- Closes the gear room of a standard-size servo and carries the whole unit in its bay. Datum: the edge that lands on the deck (z 0), x from the middle, in mm.
- Deck: 40.3 x 20.2 outline, with a rim 0.5 wide and 0.5 deep to locate in. Four 2 mm thread-forming screws on 35.8 x 15.6 reach up to z 5.7.
- Bay: fixings on 48.4 x 10 with 4.5 holes; mounting face at z 1.0; reaction 2.08 N m.
- Output at x 10.05: Ø17.65 wheel, z 2.6 to 7.2; bearing 6 x 10 x 2.5 from z 9.8, up to 290 N sideways; above it an O-ring 6 x 1 and a 6 mm shaft going out.
- Gear pins at x -1.2 and -10.2, in Ø3.03 bushes from z 9.7 to 12.0.
- Label, 0.2 thick, glued into the top at z 12.85: 15 wide, from x -12.0 to an arc of radius 7.6 round the output.
- Dusty use; 30,000 a year.

The widest gear sets the walls. A 17.65 wheel in a 20.2 case leaves room for walls of 1.0 and about 0.2 of air on each side. Glass-filled PA6 stays stiff at that thickness and moulds it in one shot with the ears and bosses. The mould parts at the ears' underside.

The bearing sits in a 10.01 pocket, a push fit, inside a 12.4 boss. The pocket is 0.15 deeper than the bearing, so the case screws never load the balls. Above it, a 7.7 pocket squeezes the O-ring by 15% against dust.

Both bush seats are 3.0 holes in round bosses, and a 0.8 rib ties those to the bearing boss. The ears are 2.3 thick, each with a rib running down from the case. At stall each fixing takes only 2.08 / (4 × 0.0247) = 21 N. The screws form their own thread in 1.65 pilots, which run 1.3 past their tips.

The model, in build123d:

```python
"""Top cover. Here z 0 is the servo's underside, and the edge that lands on the deck is at z 23.0."""

from collections import namedtuple
from math import atan, degrees, tan
from build123d import *

DRAFT, CORE_DRAFT = 1.0, 0.6
EDGE_R, INSIDE_R, LEAD_IN, BREAK, FINE_BREAK = 0.3, 0.4, 0.3, 0.15, 0.1
PLAY, CLOSE_PLAY = 0.1, 0.05
CASE_L, CASE_W, CASE_H, CORNER_R = 40.3, 20.2, 37.2, 0.8
COVER_Z = 23.0
SCREW_PITCH_X, SCREW_PITCH_Y, SCREW_HOLE = 35.8, 15.6, 2.2
Teeth = namedtuple("Teeth", "module count shift addendum", defaults=[1.0])
STUB = 0.85  # the pinions' tips keep a land of half a module, and each mesh a contact ratio over 1.3
PINION_2, WHEEL_3 = Teeth(0.4, 10, 0.4, STUB), Teeth(0.4, 35, -0.4)
PINION_3, OUTPUT_WHEEL = Teeth(0.5, 11, 0.35, STUB), Teeth(0.5, 34, -0.35)


def centres(pinion, wheel):
    return pinion.module * (pinion.count + wheel.count) / 2


OUTPUT_X = (CASE_L - CASE_W) / 2
CENTRE_X = OUTPUT_X - centres(PINION_3, OUTPUT_WHEEL)
MOTOR_X = CENTRE_X - centres(PINION_2, WHEEL_3)  # the far pin stands over the motor
BUSH_SEAT = 3.0
BUSH_L = 2.3
BUSH_BOSS_D = 5.4
COVER_BUSH_Z = 32.7
Bearing = namedtuple("Bearing", "bore outer width")
BEARING = Bearing(6, 10, 2.5)  # MR106, static rating 218 N
COVER_SEAT = BEARING.outer + 0.01
UPPER_BEARING_Z = 32.8
SEAL_POCKET_D = 7.7
SEAL_POCKET_H = 1.15
OUTPUT_END_PLAY = 0.15  # the case screws never load the balls
BEARING_FLOOR_Z = UPPER_BEARING_Z + BEARING.width + OUTPUT_END_PLAY
SHOULDER_Z, STEP_Z, CROWN_Z = 32.2, 33.0, 36.0
CROWN_W, BEVEL_W, BEVEL_H = 18.7, 1.2, 0.9
STEP_X, RAMP_FOOT_X, RAMP_TOP_X = -19.3, -16.3, -13.5
BOSS_D, SHAFT_HOLE = 12.4, 6.3
EAR_Z, EAR_T, EAR_SPAN, EAR_ROOT_W, EAR_TIP_W, EAR_R = 24.0, 2.3, 54.3, 19.8, 19.0, 1.8
MOUNT_PITCH_X, MOUNT_PITCH_Y, MOUNT_HOLE, MOUNT_SLOT = 48.4, 10.0, 4.5, 2.8  # standard servo bay
RIB_W, RIB_H, RIB_TIP_X = 1.3, 2.4, 26.7
COVER_WALL, ROOF_T, TIE_RIB_W = 1.0, 1.1, 0.8
SCREW_BOSS_D, PILOT_D, PILOT_TOP = 3.9, 1.65, 30.0
LABEL_X0, LABEL_W, LABEL_R, LABEL_ARC_R, LABEL_TIP_R = -12.0, 15.0, 0.5, 7.6, 0.2
LABEL_RECESS = 0.15
GROOVE_Z = 22.5
RIM_W = 0.5
CASE_SCREWS = [(sx * SCREW_PITCH_X / 2, sy * SCREW_PITCH_Y / 2) for sx in (-1, 1) for sy in (-1, 1)]
UP = (Align.CENTER, Align.CENTER, Align.MIN)


def level(z, x=0.0, y=0.0):
    return Plane(origin=(x, y, z), x_dir=(1, 0, 0), z_dir=(0, 0, 1))


def case_outline(z, inset=0.0):
    with BuildSketch(level(z)) as outline:
        RectangleRounded(CASE_L - 2 * inset, CASE_W - 2 * inset, max(CORNER_R - inset, EDGE_R))
    return outline.sketch


def half_section(points):
    """The face that is revolved about z, from (radius, height) corners."""
    with BuildSketch(Plane.XZ) as section:
        with BuildLine():
            Polyline(*points, close=True)
        make_face()
    return section.sketch


def crown_outline(z, inset=0.0):
    radius = CROWN_W / 2 - inset
    with BuildSketch(level(z)) as outline:
        with BuildLine():
            Polyline((OUTPUT_X, radius), (STEP_X + inset, radius), (STEP_X + inset, -radius), (OUTPUT_X, -radius))
            ThreePointArc((OUTPUT_X, -radius), (OUTPUT_X + radius, 0), (OUTPUT_X, radius))
        make_face()
    return outline.sketch


def ramp_cut(depth=0.0):
    """What lies over the ramp and the step, seen from the side; depth moves it into the wall."""
    shift = depth * tan(atan((CROWN_Z - STEP_Z) / (RAMP_TOP_X - RAMP_FOOT_X)) / 2)
    with BuildSketch(Plane.XZ) as cut:
        with BuildLine():
            Polyline((-CASE_L, STEP_Z - depth), (RAMP_FOOT_X + shift, STEP_Z - depth), (RAMP_TOP_X + shift, CROWN_Z - depth),
                     (RAMP_TOP_X + shift, CASE_H), (-CASE_L, CASE_H), close=True)
        make_face()
    return cut.sketch


def label_outline(z, grow=0.0):
    with BuildSketch(level(z)) as outline:
        with Locations((OUTPUT_X, 0)):
            Rectangle(OUTPUT_X - LABEL_X0, LABEL_W, align=(Align.MAX, Align.CENTER))
            Circle(LABEL_ARC_R, mode=Mode.SUBTRACT)
        fillet(outline.vertices().group_by(Axis.X)[-1], LABEL_TIP_R)
        fillet(outline.vertices().group_by(Axis.X)[0], LABEL_R)
        if grow:
            offset(amount=grow)
    return outline.sketch


def gear_room():
    """The hollow of the top cover, round its screw bosses, pin bosses and bearing boss."""
    shoulder, ceiling = SHOULDER_Z - ROOF_T, CROWN_Z - ROOF_T
    with BuildPart() as attic:
        extrude(crown_outline(shoulder, ROOF_T), ceiling - shoulder, taper=DRAFT)
        extrude(ramp_cut(ROOF_T), CASE_W, both=True, mode=Mode.SUBTRACT)
        fillet(attic.edges().group_by(Axis.Z)[-1], INSIDE_R)
        with BuildSketch(level(UPPER_BEARING_Z)):
            with Locations((OUTPUT_X, 0)):
                Circle(BOSS_D / 2)
            with Locations((CENTRE_X, 0), (MOTOR_X, 0)):
                Circle(BUSH_BOSS_D / 2)
            with Locations((OUTPUT_X, 0)):  # the rib that ties the bosses to the ramp
                Rectangle(OUTPUT_X - RAMP_FOOT_X, TIE_RIB_W, align=(Align.MAX, Align.CENTER))
        extrude(amount=ceiling - UPPER_BEARING_Z, mode=Mode.SUBTRACT)
    with BuildPart() as room:
        extrude(case_outline(GROOVE_Z, COVER_WALL), shoulder - GROOVE_Z, taper=CORE_DRAFT)
        add(attic.part)
        with BuildSketch(level(GROOVE_Z)):  # screw bosses
            with GridLocations(SCREW_PITCH_X + SCREW_BOSS_D, SCREW_PITCH_Y + SCREW_BOSS_D, 2, 2):
                RectangleRounded(2 * SCREW_BOSS_D, 2 * SCREW_BOSS_D, SCREW_BOSS_D / 2)
        extrude(amount=ceiling - GROOVE_Z, taper=-CORE_DRAFT, mode=Mode.SUBTRACT)
    return room.part


with BuildPart() as crown:
    extrude(crown_outline(SHOULDER_Z), CROWN_Z - BEVEL_H - SHOULDER_Z)
    extrude(crown_outline(CROWN_Z - BEVEL_H), BEVEL_H, taper=degrees(atan(BEVEL_W / BEVEL_H)))
    extrude(ramp_cut(), CASE_W, both=True, mode=Mode.SUBTRACT)
    fillet([e for e in crown.edges() if e.center().Z > SHOULDER_Z + 0.1 and abs(e.center().X - RAMP_FOOT_X) > 0.1
            and not (abs(e.center().X - OUTPUT_X) < 0.1)], EDGE_R)
with BuildPart() as ears:
    with BuildSketch(level(EAR_Z)) as plan:
        root, tip = (CASE_L / 2 - CORNER_R, EAR_ROOT_W / 2), (EAR_SPAN / 2, EAR_TIP_W / 2)
        Polygon((0, root[1]), (0, -root[1]), (root[0], -root[1]), (tip[0], -tip[1]), tip, root, align=None)
        fillet(plan.vertices().group_by(Axis.X)[-1], EAR_R)
        mirror(about=Plane.YZ)
        with GridLocations(MOUNT_PITCH_X, MOUNT_PITCH_Y, 2, 2):
            Circle(MOUNT_HOLE / 2, mode=Mode.SUBTRACT)
        with GridLocations(EAR_SPAN, MOUNT_PITCH_Y, 2, 2):
            Rectangle(EAR_SPAN - MOUNT_PITCH_X, MOUNT_SLOT, mode=Mode.SUBTRACT)
    extrude(amount=EAR_T)
    fillet(ears.edges().group_by(Axis.Z)[-1], BREAK)
    with BuildSketch(Plane.XZ):
        with Locations((0, EAR_Z + EAR_T)):
            Trapezoid(2 * RIB_TIP_X, RIB_H, degrees(atan(RIB_H / (RIB_TIP_X - CASE_L / 2 + EDGE_R))), align=(Align.CENTER, Align.MIN))
    extrude(amount=RIB_W / 2, both=True)
with BuildPart() as cover:
    extrude(case_outline(EAR_Z), SHOULDER_Z - EAR_Z, taper=DRAFT)
    fillet(cover.edges().group_by(Axis.Z)[-1], EDGE_R)
    extrude(case_outline(COVER_Z), EAR_Z - COVER_Z)
    chamfer(cover.edges().group_by(Axis.Z)[0], FINE_BREAK)
    extrude(case_outline(GROOVE_Z, RIM_W + CLOSE_PLAY), COVER_Z - GROOVE_Z)
    chamfer(cover.edges().group_by(Axis.Z)[0], BREAK)
    add([crown.part, ears.part])
    with Locations((OUTPUT_X, 0, CROWN_Z)):
        Cylinder(BOSS_D / 2, CASE_H - CROWN_Z, align=UP)
    fillet(cover.edges().group_by(Axis.Z)[-1], EDGE_R)
    extrude(label_outline(CROWN_Z, PLAY), -LABEL_RECESS, mode=Mode.SUBTRACT)
    add(gear_room(), mode=Mode.SUBTRACT)
    # Bearing pocket with its lead-in, seal pocket and shaft hole
    seat, floor = COVER_SEAT / 2, BEARING_FLOOR_Z
    pocket = half_section([(0, UPPER_BEARING_Z), (seat + LEAD_IN, UPPER_BEARING_Z), (seat, UPPER_BEARING_Z + LEAD_IN), (seat, floor),
                           (SEAL_POCKET_D / 2 + BREAK, floor), (SEAL_POCKET_D / 2, floor + LEAD_IN), (SEAL_POCKET_D / 2, floor + SEAL_POCKET_H),
                           (SHAFT_HOLE / 2, floor + SEAL_POCKET_H), (SHAFT_HOLE / 2, CASE_H), (0, CASE_H)])
    revolve(Pos(OUTPUT_X, 0) * pocket, Axis((OUTPUT_X, 0, 0), (0, 0, 1)), mode=Mode.SUBTRACT)
    with Locations(*[Plane((x, 0, UPPER_BEARING_Z), z_dir=(0, 0, -1)) for x in (CENTRE_X, MOTOR_X)]):
        CounterSinkHole(BUSH_SEAT / 2, BUSH_SEAT / 2 + LEAD_IN, COVER_BUSH_Z + BUSH_L - UPPER_BEARING_Z, 90)
    with Locations(*[Plane((x, y, GROOVE_Z), z_dir=(0, 0, -1)) for x, y in CASE_SCREWS]):
        CounterSinkHole(PILOT_D / 2, SCREW_HOLE / 2, PILOT_TOP - GROOVE_Z, 60)

result = cover.part
```
